To finish the left wing of a survey drone we need an end piece that closes the wing and holds the outer end of the aileron's hinge rod.

In the wing's frame, x is outboard from the centre plane, y aft and z up from the chord line, all in mm. The wing ends at x 1,440 with a section from y 752 to 925, 12% thick and 2.2% cambered. Its skins are 0.3 thick and must be joined to your part from inside. A web ahead of the aileron stands at y 877, so nothing may enter the wing behind y 874. The hinge rod is 3 across, at y 885, z 2.85, and ends at x 1,448.

Stay within x 1,800. The wing is filled with liquid foam standing on its tip, so the end must be closable. Gusts lift the tip with about 20 N; knocks against doors and trees are the harsher load. 150 a year.

The load is light and the shape curves in every direction, so sintered nylon fits: it is tough against knocks and needs no mould.

The tip continues the wing's section from x 1,440 to 1,600. It sweeps back, narrows and rises 40 mm, leaning up to 30°. The inner part is hollow, with a wall of about 0.9 to 1.1 mm on the underside and 1.5 mm or more on top. The last 46 mm are solid, where the section gets too thin to core and where knocks land.

A spigot 10 mm long with a 1.2 mm wall lies between the skins and leaves 0.15 mm for glue. It widens inboard as the wing does, so the tip is laid in the lower skin before the upper skin goes on. It stops ahead of the hinge web. The hinge rod sits in a boss 7 mm across, in a 3.1 mm bore that ends at x 1,449.

Powder leaves through a slot 6 mm high in the inner face. Tape closes this slot before the foam is poured.

CAD program (CadQuery, mm):

```python
"""Left wing tip."""

import math
import cadquery as cq

SKIN = 0.3
BOND = 0.15  # glue line
SPAN = (140, 1440)
LEAD = (577, 752)
TRAIL = 925
THICK = 0.12
CAMBER = 0.022
FLAP = 880  # where the control surface starts
EDGE = 0.8  # half the thickness of a trailing edge
WING_TIP = ((1440, 0, 0, 752, 925, 0.12), (1470, 1, 4, 763, 927, 0.115), (1500, 4, 10, 788, 935, 0.105), (1528, 10, 16, 826, 951, 0.095),
            (1554, 18, 21, 876, 976, 0.088), (1577, 28, 26, 934, 1007, 0.083), (1593, 36, 29, 987, 1033, 0.085), (1600, 40, 30, 1020, 1044, 0.1))
FLAP_CHORD = 40
HINGE_D = 3
HINGE_Y = TRAIL - FLAP_CHORD


def slab(x, y, z):
    """A box between limits."""
    return cq.Workplane().box(x[1] - x[0], y[1] - y[0], z[1] - z[0], centered=False).translate((x[0], y[0], z[0]))


def around(middle, size):
    return middle - size / 2, middle + size / 2


def solve(rising, target, low, high):
    for _ in range(26):
        middle = (low + high) / 2
        low, high = (middle, high) if rising(middle) < target else (low, middle)
    return (low + high) / 2


def foil_point(lead, trail, thick, camber, v, inset=0):
    """(y, z) on a NACA four-figure section; v runs from -1 at the lower trailing edge, round the nose, to 1."""
    def plain(v):
        u, chord = v * v, trail - lead
        half = 5 * thick * chord * (0.2969 * abs(v) - 0.126 * u - 0.3516 * u ** 2 + 0.2843 * u ** 3 - 0.1036 * u ** 4) + EDGE * u
        return lead + chord * u, 4 * camber * chord * u * (1 - u) + math.copysign(half, v)
    (y, z), a, b = plain(v), plain(v - 1e-5), plain(v + 1e-5)
    step = math.dist(a, b)
    return y + inset * (b[1] - a[1]) / step, z - inset * (b[0] - a[0]) / step


def foil_edge(x, section, side, inset=0, end=1):
    def at(k):
        return cq.Vector(x, *foil_point(*section, side * end * k / 20, inset))
    ways = [cq.Vector(0, 0, side * (at(0.01) - at(0)).Length * 100), (at(20.01) - at(20)) * 100]
    points = [cq.Vector(x, at(0).y, 0), *map(at, range(1, 21))]
    return cq.Edge.makeSpline(points, tangents=ways, parameters=list(range(21)), scale=False)


def foil(x, section, inset=0, end=1):
    upper, lower = (foil_edge(x, section, side, inset, end) for side in (1, -1))
    return cq.Wire.assembleEdges([upper, cq.Edge.makeLine(upper.endPoint(), lower.endPoint()), lower])


def section_at(x):
    f = (x - SPAN[0]) / (SPAN[1] - SPAN[0])
    return LEAD[0] + f * (LEAD[1] - LEAD[0]), TRAIL, THICK, CAMBER


def height(x, y, side):
    section = section_at(x)
    return foil_point(*section, side * solve(lambda v: foil_point(*section, side * v)[0], y, 0, 1))[1]


def room(x0, x1, inset=SKIN + BOND, end=0.975):
    """The space between a panel's skins."""
    return cq.Workplane(obj=cq.Solid.makeLoft([foil(x, section_at(x), inset, end) for x in (x0, x1)], True))


def hinge_peg(d, x0, x1):
    """A cylinder on the hinge line."""
    middle = (FLAP + SPAN[1]) / 2
    z = sum(height(middle, HINGE_Y, side) for side in (1, -1)) / 2
    return cq.Workplane("YZ", origin=(x0, HINGE_Y, z)).circle(d / 2).extrude(x1 - x0)


def loft_of(rows):
    sections = []
    for x, rise, lean, lead, trail, thick in rows:
        section = foil(0, (lead, trail, thick, CAMBER * (1 - lean / 40)))
        sections.append(section.moved(cq.Location((x, 0, rise), (0, -lean, 0))))
    return cq.Workplane(obj=cq.Solid.makeLoft(sections))


def panel_tip(stations, hollow):
    """A hollow tip, with a spigot that is bonded between the skins; the first hollow stations are cored. The slot that lets the powder out is taped over against the foam."""
    end = SPAN[1]
    core = [(x + 1.5 * (x == end), rise, lean, lead + 6, trail - 18, (thick * (trail - lead) - 2.6) / (trail - lead - 24))
            for x, rise, lean, lead, trail, thick in stations[:hollow]]
    spigot = room(end - 10, end + 1).intersect(slab((0, 2000), (0, HINGE_Y - 11), (-50, 90)))
    bore = room(end - 11, end, SKIN + BOND + 1.2, 0.95).intersect(slab((0, 2000), (0, HINGE_Y - 13), (-50, 90)))
    slot = slab((end - 1, end + 3), (LEAD[1] + 18, HINGE_Y - 22), around(CAMBER * 150, 6)).edges("|X").fillet(2.5)
    return (
        loft_of(stations)
        .cut(loft_of(core).cut(hinge_peg(HINGE_D + 4, end - 3, end + 11)))
        .union(spigot)
        .cut(bore)
        .cut(slot)
        .cut(hinge_peg(HINGE_D + 0.1, end - 3, end + 9))
    )


result = panel_tip(WING_TIP, 5)
```
